A 145 g camera quadcopter needs a cover for its belly's 25 × 52.4 mm battery bay, 60,000 a year, opened by thumb and swinging 110 degrees; it holds up an 11 g cell, 42 × 20 mm, against a foam pad, with its underside 2.9 mm inside the belly, and carries a 10 g camera. From the bay's middle on the belly's face, each side wall has a hinge slot 20.7 to 25.5 mm rearward, 2.0 to 4.8 mm up and 14.3 mm out; a sill 4.0 mm up, 20.8 to 23.0 mm forward and 13.8 mm out, with an open notch ahead of it; and two upright grooves 0.8 mm deep, one 16 mm forward and a wider one 17.3 to 19.8 mm forward. Under the bay's front wall is an arched way, 4.6 mm high at its middle and 2.4 mm at its sides. The camera's plate, 1.2 mm thick, slides 1.4 mm rearward to be caught under the front edge of its 7.3 mm wide window, 9.05 mm forward, and under its rear edge, 15.75 mm rearward; a sprung click on its top, 4 mm wide, 0.75 mm high and 8.9 to 10.9 mm rearward, needs an opening that keeps it there, while a landing puts 16 N on the two sills.

The notches ahead of the sills suggest the motion: the door swings up, then slides 2.2 mm rearward, and two square lugs come to lie on the sills. Each lug is 2.6 mm long and 1.6 mm high. With 8 N acting 0.8 mm out, it sees 8 × 0.8 / (2.6 × 1.6² / 6), under 6 MPa, so a landing can't open it.

Sliding is resisted only by a ridge on a spring arm at each side, 1.3 mm thick, which a thumb overcomes with an estimated 11 N. Pins of 2.6 mm run in the hinge slots.

Outside, a D-shaped block and a hook have 1.2 mm lips for the camera's plate. The hook's back is a bar 12 mm wide for the thumb.

It is moulded in ABS, which is springy enough for the arms, with a 1.1 mm skin. Windows over the lips let the core reach them, and arms and lugs lean 4 degrees where the steel slides shut, so the mould needs no slides.

CAD program (CadQuery, mm):

```python
"""Battery door, drawn in its place: heights count from the seam between the body's shells, 22.7 above the belly's face, and the front is toward -y."""

import math
import cadquery as cq

ARM_ANGLES = [225, 315, 45, 135]
SPAN = 138  # between neighbouring rotors
ARM = SPAN / math.sqrt(2)
WALL = 1.1  # of the door
DRAFT = 1
BORE_DRAFT = 0.6
SHUT_OFF = 4  # where a mould's cavity and core slide shut on each other
ROOT_R = 0.5
RIM = [(22.1, 22.1, 0), (26.7, 18.6, 6), (32, 15.7, 18), (38, 13.6, 29), (44.5, 12.1, 39), (51, 10.8, 48), (58, 9.7, 56.5),
       (65, 8.7, 64.5), (72, 8.1, 72), (78.5, 9.3, 79.5), (85, 12.3, 86.5), (91.3, 14.7, 92.3), (ARM, 15.5, ARM)]
BELLY = ((24, 0.8, 0.12, 0), (24, 0.79, 0.13, 0), (23.4, 0.75, 0.18, 0), (21.2, 0.68, 0.25, 0), (17.6, 0.62, 0.3, 0),
         (13.8, 0.6, 0.3, 0), (10.6, 0.6, 0.3, 0), (8.2, 0.62, 0.25, 0), (6.2, 0.66, 0.2, 0), (4.4, 0.74, 0.1, 0),
         (3.5, 0.82, 0.06, 0), (3.3, 0.85, 0.05, 0), (3.3, 0.85, 0.05, 0))
BELLY_FLAT = -22.7
BAY_W = 25
BAY_L = 52.4
DOOR_GAP = 0.2
DOOR_SIDE, DOOR_FRONT, DOOR_REAR, DOOR_FLANGE_TOP = BAY_W / 2 - DOOR_GAP, DOOR_GAP - BAY_L / 2, 25.6, -17.8
DOOR_FLOOR = BELLY_FLAT + WALL
DOOR_ARCH, DOOR_ARCH_FALL = -18.3, 2.2  # its ends lie under this arch, and so pass under the bay's front wall
HINGE_Y, HINGE_Z, HINGE_D, HINGE_END = 24.2, -19.3, 2.6, 14.2
LUG_Y, LUG_L, LUG_H, LUG_REACH, SILL = -23.6, 2.6, 1.6, 1.4, -18.7  # square lugs: a landing at 100 g puts 16 N on the pair, under 6 MPa
CATCH_Y, CATCH_W, CATCH_T, CATCH_TOP = -16, 6, 1.3, -11  # spring arms
RIDGE_H, RIDGE_REACH, RIDGE_TIP, RIDGE_ANGLE = 2, 0.9, 0.4, 50  # the detent on each arm; a thumb pushes past both with about 11 N
FLANGE_FROM = CATCH_Y + CATCH_W / 2 + 1.2
CELL_L = 42
CELL_Y = -0.9
CELL_Z = -19.8
HOOK_W, HOOK_Y, HOOK_LIP, BLOCK_Y, BLOCK_L = 7, 15.8, 1.2, -9, 6.5
THUMB_W = 12  # the hook's back is the bar by which a thumb slides the door, clear of the camera
BRACKET_T = 1.2
BRACKET_UNDER = BELLY_FLAT - 0.15 - BRACKET_T
CLICK_Y = 9
CLICK_W = 4


def lean(height, angle=DRAFT):
    return abs(height) * math.tan(math.radians(angle))


def slab(x0, x1, y0, y1, tip, root, draft=0):
    """An upright rib or pocket with these sides at its tip, wider toward its root."""
    more, way = 2 * lean(root - tip, draft), math.copysign(1, tip - root)
    plane = cq.Plane(((x0 + x1) / 2, (y0 + y1) / 2, root), (1, 0, 0), (0, 0, way))
    return cq.Workplane(plane).rect(abs(x1 - x0) + more, abs(y1 - y0) + more).extrude(abs(tip - root), taper=draft)


def edges_at(body, *points):
    """The edge that passes nearest to each point."""
    found = body.edges().vals()
    nearest = []
    for p in points:
        close = sorted(found, key=lambda e: (e.positionAt(0.5) - cq.Vector(*p)).Length)[:12]
        spot = cq.Vertex.makeVertex(*p)
        nearest.append(min(close, key=lambda e: e.distance(spot)))
    return nearest


def smooth(rows, steps, before=None, after=None):
    """Rows at finer steps, on a fair curve through the given ones. before, after: the mirror of a row beyond an end."""
    def ends(p):
        straight = lambda a, b: [2 * u - v for u, v in zip(a, b)]
        return [before(p[1]) if before else straight(p[0], p[1]), *p, after(p[-2]) if after else straight(p[-1], p[-2])]

    poles = rows
    for _ in range(50):
        wide = ends(poles)
        poles = [[b + r - (a + 4 * b + c) / 6 for r, a, b, c in zip(row, *wide[k:k + 3])] for k, row in enumerate(rows)]
    wide, fine = ends(poles), []
    for i in range((len(rows) - 1) * steps + 1):
        k = min(i // steps, len(rows) - 2)
        t = i / steps - k
        weights = ((1 - t) ** 3, 3 * t ** 3 - 6 * t * t + 4, -3 * t ** 3 + 3 * t * t + 3 * t + 1, t ** 3)
        fine.append([sum(w * v for w, v in zip(weights, column)) / 6 for column in zip(*wide[k:k + 4])])
    return fine


def stations():
    rows = [(*place, *rib) for place, rib in zip(RIM, BELLY)]
    return smooth(rows, 3, lambda r: (r[1], r[0], *r[2:]), lambda r: (2 * ARM - r[0], r[1], 2 * ARM - r[2], *r[3:]))


def rim(inset):
    """Points on one side of an arm at the seam, so far inside the skin."""
    points = [cq.Vector(*row[:2]) for row in stations()]
    ways = [cq.Vector(1, -1), *(b - a for a, b in zip(points, points[2:])), cq.Vector(1, 0)]
    return [p + cq.Vector(w.y, -w.x).normalized() * inset for p, w in zip(points, ways)]


def skin(wall):
    """The solid below the seam, so far inside the skin, with its arms cut off square at the rotors."""
    ribs, up = [], cq.Vector(0, 0, -1)
    for edge, (_, _, ridge, high, upright, full, fall) in zip(rim(wall), stations()):
        across, high = cq.Vector(ridge, 0) - edge, high - wall
        shoulder = edge + (across.normalized() * lean(1, 2) + up) * (upright * high)
        ribs.append(cq.Edge.makeBezier([edge, shoulder, edge + across * full + up * (high - fall), edge + across + up * high]))
    flank = cq.Solid.makeLoft([cq.Wire.assembleEdges([rib]) for rib in ribs]).Faces()[0]
    last = ribs[-1]
    top = last.startPoint()
    across_end = cq.Edge.makeLine(top, cq.Vector(top.x, -top.y, top.z))
    end = cq.Face.makeFromWires(cq.Wire.assembleEdges([last, last.mirror("XZ"), across_end]))
    dome = cq.Shell.makeShell([f.rotate(cq.Vector(0, 0, 0), cq.Vector(0, 0, 1), a)
                               for a in ARM_ANGLES for f in (flank, end, flank.mirror("XZ"))])
    seam = cq.Wire.assembleEdges([e for e in dome.Edges() if abs(e.positionAt(0.5).z) < 1e-4])
    return cq.Solid.makeSolid(cq.Shell.makeShell([*dome.Faces(), cq.Face.makeFromWires(seam)]))


def belly(wall):
    """The lower skin with its flat for the door, so far inside."""
    return cq.Workplane(obj=skin(wall)).cut(slab(-40, 40, -40, 40, BELLY_FLAT + wall, -30))


def under_arch():
    """All that lies under the arch of the door's ends."""
    half, low = BAY_W / 2, DOOR_ARCH - DOOR_ARCH_FALL
    return (
        cq.Workplane("XZ", origin=(0, BAY_L, 0))
        .moveTo(-half, low)
        .threePointArc((0, DOOR_ARCH), (half, low))
        .lineTo(half + 0.2, -26)
        .lineTo(-half - 0.2, -26)
        .close()
        .extrude(2 * BAY_L)
    )


def ridge_half(reach):
    """Half the width of a detent's ridge, so far out from the door's side."""
    return RIDGE_TIP / 2 + (RIDGE_REACH - reach) / math.tan(math.radians(RIDGE_ANGLE))


def door_wedges():
    """Across the door, for its catches and its lugs: their edges lean like the steel that rises under them."""
    wedges = []
    for y, long, z in ((CATCH_Y - CATCH_W / 2, CATCH_W, DOOR_FLOOR), (LUG_Y, LUG_L, SILL)):
        less = lean(CATCH_TOP + 1 - z, SHUT_OFF)
        wedges.append(slab(-BAY_W - 5, BAY_W + 5, y + less, y + long - less, CATCH_TOP + 1, BELLY_FLAT - 2, SHUT_OFF))
    return wedges


side, under = DOOR_SIDE, BRACKET_UNDER - 0.05
inner, root = side - 1.2, BELLY_FLAT + 1
catch_wedge, lug_wedge = door_wedges()

ribs = (
    slab(inner, side - 0.15, FLANGE_FROM, DOOR_REAR - 0.12, DOOR_FLANGE_TOP, -24, BORE_DRAFT)
    .union(slab(inner - 0.6, side - 0.3, HINGE_Y - 3, DOOR_REAR - 0.3, DOOR_FLANGE_TOP + 0.2, -24, BORE_DRAFT))  # knuckle
    .union(slab(5.4, 6.6, CELL_Y - CELL_L / 2 + 4, CELL_Y + CELL_L / 2 - 1, CELL_Z, -24, DRAFT))  # the cell lies on these
    .mirror("YZ", union=True)
    .intersect(belly(WALL / 2))
)

ridge = (
    cq.Workplane("XY", origin=(side, CATCH_Y, CATCH_TOP))
    .polyline([(reach, s * ridge_half(reach)) for reach, s in ((-0.2, -1), (RIDGE_REACH, -1), (RIDGE_REACH, 1), (-0.2, 1))])
    .close()
    .extrude(-RIDGE_H)
)
catch = (
    cq.Workplane("XZ", origin=(0, CATCH_Y, 0))
    .polyline([(side - 0.16 - CATCH_T, root), (side - 0.16, root), (side - 0.04, CATCH_TOP), (side - CATCH_T, CATCH_TOP)])
    .close()
    .extrude(CATCH_W, both=True)
    .intersect(catch_wedge)
    .union(ridge)
)

foot, rear = SILL + 0.03, LUG_Y + LUG_L
lug_bar = (  # its lead-in draws the door shut against the cell's pad
    cq.Workplane("YZ", origin=(inner, 0, 0))
    .polyline([(LUG_Y, foot), (rear - 0.6, foot), (rear, foot + 0.4), (rear, foot + LUG_H), (LUG_Y, foot + LUG_H)])
    .close()
    .extrude(side + LUG_REACH - inner)
)
lug = (
    cq.Workplane("XZ", origin=(0, LUG_Y + LUG_L / 2, 0))
    .polyline([(inner - 0.3, root), (side - 0.16, root), (side - 0.1, foot + LUG_H), (inner - 0.2, foot + LUG_H)])
    .close()
    .extrude(LUG_L, both=True)
    .union(lug_bar)
    .intersect(lug_wedge)
)

door = belly(0).intersect(slab(-side, side, DOOR_FRONT, DOOR_REAR, -25, -12)).intersect(under_arch())
door = door.cut(belly(WALL))
for s in (1, -1):
    for wedge in (catch_wedge, lug_wedge):
        door = door.cut(slab(s * (side - 0.16), s * (side + 1), -BAY_L, 0, -25, -18).intersect(wedge))
for part in (ribs, catch, catch.mirror("YZ"), lug, lug.mirror("YZ")):
    door = door.union(part)

# Round roots of flanges, knuckles, catches and lugs
for spots in ([(inner, 0, DOOR_FLOOR), (inner, HINGE_Y - 3.1, DOOR_FLOOR)], [(inner - 0.6, HINGE_Y - 1, DOOR_FLOOR + 0.5)],
              [(side - CATCH_T, CATCH_Y, DOOR_FLOOR)], [(inner - 0.3, LUG_Y + LUG_L + 0.1, DOOR_FLOOR), (inner - 0.3, LUG_Y + LUG_L / 2, DOOR_FLOOR)]):
    door = door.newObject(edges_at(door, *((s * x, y, z) for x, y, z in spots for s in (1, -1)))).fillet(ROOT_R)

for s in (1, -1):
    door = door.union(
        cq.Workplane("YZ", origin=(s * (inner + 0.3), HINGE_Y, HINGE_Z))
        .circle(HINGE_D / 2)
        .extrude(s * (HINGE_END - inner - 0.3))
    )

# Hook and D-shaped block for the camera bracket, each with a window over its lip
door = door.union(slab(-THUMB_W / 2, THUMB_W / 2, HOOK_Y, HOOK_Y + 1.6, under - 1, BELLY_FLAT + 0.6))
block = (
    cq.Workplane("XY", origin=(0, BLOCK_Y, under - 1))
    .moveTo(-HOOK_W / 2, 0)
    .lineTo(HOOK_W / 2, 0)
    .lineTo(HOOK_W / 2, BLOCK_L - HOOK_W / 2)
    .threePointArc((0, BLOCK_L), (-HOOK_W / 2, BLOCK_L - HOOK_W / 2))
    .close()
    .extrude(BELLY_FLAT + 0.5 - under + 1)
)
door = door.union(block)
for y in (HOOK_Y, BLOCK_Y):
    door = door.union(slab(-HOOK_W / 2, HOOK_W / 2, y - HOOK_LIP, y, under - 1, under))
    door = door.cut(slab(-HOOK_W / 2 - 0.2, HOOK_W / 2 + 0.2, y - HOOK_LIP - 0.2, y, BELLY_FLAT - 0.05, CELL_Z))
bore_r = (HOOK_W - 3) / 2
bore = cq.Solid.makeCone(bore_r, bore_r + lean(CELL_Z - under, 2), CELL_Z - under,
                         cq.Vector(0, BLOCK_Y + BLOCK_L / 2, under), cq.Vector(0, 0, 1))
door = door.cut(cq.Workplane(obj=bore))
door = door.cut(slab(-CLICK_W / 2 - 0.2, CLICK_W / 2 + 0.2, CLICK_Y - 0.05, CLICK_Y + 2, BELLY_FLAT - 0.5, CELL_Z))  # the bracket clicks in here

result = door
```
